A prosthetic thumb bends on this fork, which stands on a swinging post; 150 a year. Datum: hinge axis, x toward the tip, z up. The post ends at x = -7.5 with a face 12.4 mm wide and 7.4 mm high, centred at z = 0.3. It has M2 threads at y = ±4.4 and a 2 mm dowel between them. The thumb's drive housing, a 12 mm tube with its axis 7.5 mm above the hinge, has a lug of 3.5 mm radius, 14.7 mm wide over its bushes, and bends from 30° to 90°. A slot in the housing, 4 mm wide and 11.4 mm long, takes the gear and its seat. A fixed gear, 3.8 mm wide, has flats facing back and down, 2.73 mm from the axis. The 3.5 mm axle is 17.4 mm long with a 5 mm head; under its end screw lies a keyed 7 mm washer, 0.5 mm thick. A 1.2 mm cable passes beneath. The fork is in full view and touches held objects. A knock puts 30 N on the tip, 61 mm ahead.

Gear seat, axle bore and mounting face must agree closely, so the fork is milled in one piece from 7075.

Its cheeks stand 14.8 mm apart and 18.4 mm over all. At 1.8 mm they are thick enough to sink the axle's head flush on one side and the keyed washer on the other. The nose is rounded to 7.4 mm radius and the outer edges to 1 mm, because the part is seen and touched. One side is slimmer below the hinge, 4.8 mm deep, to leave more room for held objects. Rounding the outer edges alone would leave sharp ones where those objects touch. So the lower edge of the step between the two depths, at y = -2.5, is rounded to 0.3 mm, and so are the floor's lower front edge and the cheeks' inner rims; the cable groove's lower edges are bevelled by 0.3 mm. The wall between step and groove is 0.7 mm thick and has little room for more.

Inside, an L-shaped rib seats the gear 2.75 mm from the axis, with a 0.02 mm film of retaining compound. The rear wall rises to z = 4 and stops the thumb just short of 30°; the floor's front edge stops it past 90°. A groove 3.6 mm wide under the rib guides the cable.

Two countersunk M2 screws go through the rear wall into the post. The knock's 2.1 N m pries over 3.7 mm, about 280 N a screw. The dowel takes the straight shear. Midway between the screws, it can't hold a twist: 30 N sideways on the tip at 90° makes 1.8 N m about x. That is some 210 N across each screw, or 120 MPa in its core, which the countersunk heads pass on.

The part in CadQuery (millimetres):

```python
"""Thumb carrier."""

import math
import cadquery as cq

LEAD_IN = 0.3
CLEAR_M2 = 2.2
SINK_M2 = 4.5
GEAR_FLAT = 2.75
AXLE_D = 3.5
AXLE_HEAD_D = 5
FORK_GAP, CARRIER_WIDTH, LUG_ROOM, LUG_ROOM_R, FORK_R = 14.8, 17.4, 4.1, 1.3, 2.1
SEAT_WIDTH, SEAT_REAR, SEAT_BOTTOM, SEAT_NOSE_R = 3.6, -4.5, -5, 1.5  # the gear's seat is a rib inside the housing's slot
THUMB_STOP = 1.2
THUMB_NOSE_R, THUMB_WIDTH, THUMB_REAR, THUMB_WALL_TOP, THUMB_EDGE_R = 7.4, 18.4, -7.5, 4, 1  # the wall's top stops the thumb when open
LOWER_CHEEK, LOWER_CHEEK_STEP = 4.8, -2.5  # on the palm side the carrier is slimmer toward the fingers
THUMB_RIM_R = 0.3  # on the fork's other edges that held objects touch; the cable groove has a bevel of that width
THUMB_SCREW = (4.4, 0.3)
WASHER_D, WASHER_THICK, WASHER_KEY = 7, 0.5, (3.4, 2.2, 155)  # the key's distance, width and direction
DOWEL_D = 2


def polar(r, degrees):
    return r * math.cos(math.radians(degrees)), r * math.sin(math.radians(degrees))


def gear_seat(body, wall_top, front, rear=-20):
    """Cuts the fork, whose wall and floor stop the housing, and leaves the L-shaped rib that seats the gear segment."""
    for x, z, r in ((front, -20, FORK_R), (-LUG_ROOM, -LUG_ROOM, LUG_ROOM_R), (rear, wall_top, FORK_R)):
        room = (
            cq.Workplane("XY")
            .box(20 - x, FORK_GAP, 20 - z, centered=(False, True, False))
            .edges("|Z")
            .fillet(r)
            .translate((x, 0, z))
        )
        body = body.cut(room)
    rib = (
        cq.Workplane("XZ", origin=(0, SEAT_WIDTH / 2, 0))
        .moveTo(SEAT_REAR, SEAT_BOTTOM)
        .lineTo(GEAR_FLAT - SEAT_NOSE_R, SEAT_BOTTOM)
        .tangentArcPoint((GEAR_FLAT, SEAT_BOTTOM + SEAT_NOSE_R), relative=False)
        .lineTo(GEAR_FLAT, -GEAR_FLAT)
        .lineTo(-GEAR_FLAT, -GEAR_FLAT)
        .lineTo(-GEAR_FLAT, GEAR_FLAT)
        .lineTo(SEAT_REAR, GEAR_FLAT)
        .close()
        .extrude(SEAT_WIDTH)
    )
    return body.union(rib)


WASHER_SEAT = CARRIER_WIDTH / 2 - WASHER_THICK


def keyed_disc(play, y, thick):
    return (
        cq.Workplane("XZ", origin=(0, y, 0))
        .circle(WASHER_D / 2 + play)
        .extrude(thick)
        .moveTo(*polar(WASHER_KEY[0], WASHER_KEY[2]))
        .circle(WASHER_KEY[1] / 2 + play)
        .extrude(thick)
    )


def thumb_cheek(inner, y, width):
    r = THUMB_NOSE_R
    return (
        cq.Workplane("XZ", origin=(0, y, 0))
        .moveTo(THUMB_REAR, -inner)
        .lineTo(r - inner, -inner)
        .tangentArcPoint((r, 0), relative=False)
        .tangentArcPoint((0, r), relative=False)
        .lineTo(THUMB_REAR, r)
        .close()
        .extrude(width)
    )


def make_thumb_carrier():
    half, r = THUMB_WIDTH / 2, THUMB_NOSE_R
    carrier = (
        thumb_cheek(r, half, half - LOWER_CHEEK_STEP)
        .union(thumb_cheek(LOWER_CHEEK, LOWER_CHEEK_STEP, half + LOWER_CHEEK_STEP))
        .faces("<Y or >Y")
        .edges("not <X")
        .fillet(THUMB_EDGE_R)
    )
    carrier = gear_seat(carrier, THUMB_WALL_TOP, THUMB_STOP)

    # The step's edges, and the cheeks' inner rims, which run on smoothly into the floor's lower front edge
    def is_rim(e):
        c = e.Center()
        step = abs(c.y - LOWER_CHEEK_STEP) < 0.01 and c.z < -LOWER_CHEEK - 0.01
        cheek = abs(abs(c.y) - FORK_GAP / 2) < 0.01 and c.z > r - 0.01
        return c.x > THUMB_REAR + 0.01 and (step or cheek)

    carrier = carrier.edges().filter(is_rim).fillet(THUMB_RIM_R)

    carrier = carrier.cut(keyed_disc(0.15, half, half - WASHER_SEAT))
    carrier = (
        carrier.copyWorkplane(cq.Workplane("XZ", origin=(0, -half, 0)))
        .hole(AXLE_HEAD_D + 0.5, half - CARRIER_WIDTH / 2)
        .copyWorkplane(cq.Workplane("ZX", origin=(0, WASHER_SEAT, 0)))
        .cskHole(AXLE_D, AXLE_D + 2 * LEAD_IN, 90, depth=half)
        .copyWorkplane(cq.Workplane("XZ", origin=(0, -CARRIER_WIDTH / 2, 0)))
        .cskHole(AXLE_D, AXLE_D + 2 * LEAD_IN, 90, depth=half)
    )

    screws = [(-THUMB_SCREW[0], 0), (THUMB_SCREW[0], 0)]
    screw_plane = cq.Workplane("YZ", origin=(-LUG_ROOM, 0, THUMB_SCREW[1]))
    carrier = (
        carrier.copyWorkplane(screw_plane)
        .pushPoints(screws)
        .cskHole(CLEAR_M2, SINK_M2, 90, depth=-THUMB_REAR)
        .cut(screw_plane.pushPoints(screws).circle(SINK_M2 / 2).extrude(LUG_ROOM_R))
        .copyWorkplane(cq.Workplane("ZY", origin=(THUMB_REAR, 0, THUMB_SCREW[1])))
        .cskHole(DOWEL_D, DOWEL_D + 2 * LEAD_IN, 90, depth=-THUMB_REAR)
    )

    # An open groove under the seat guides the thumb's cable, and the seat's round nose keeps it off the teeth
    wall, bevel = SEAT_WIDTH / 2, THUMB_RIM_R - r
    groove = (
        cq.Workplane("YZ", origin=(-20, 0, 0))
        .polyline([(-wall, SEAT_BOTTOM), (-wall, bevel), (-wall - 1, bevel - 1),
                   (wall + 1, bevel - 1), (wall, bevel), (wall, SEAT_BOTTOM)])
        .close()
        .extrude(20 + GEAR_FLAT)
    )
    return carrier.cut(groove)


result = make_thumb_carrier()
```
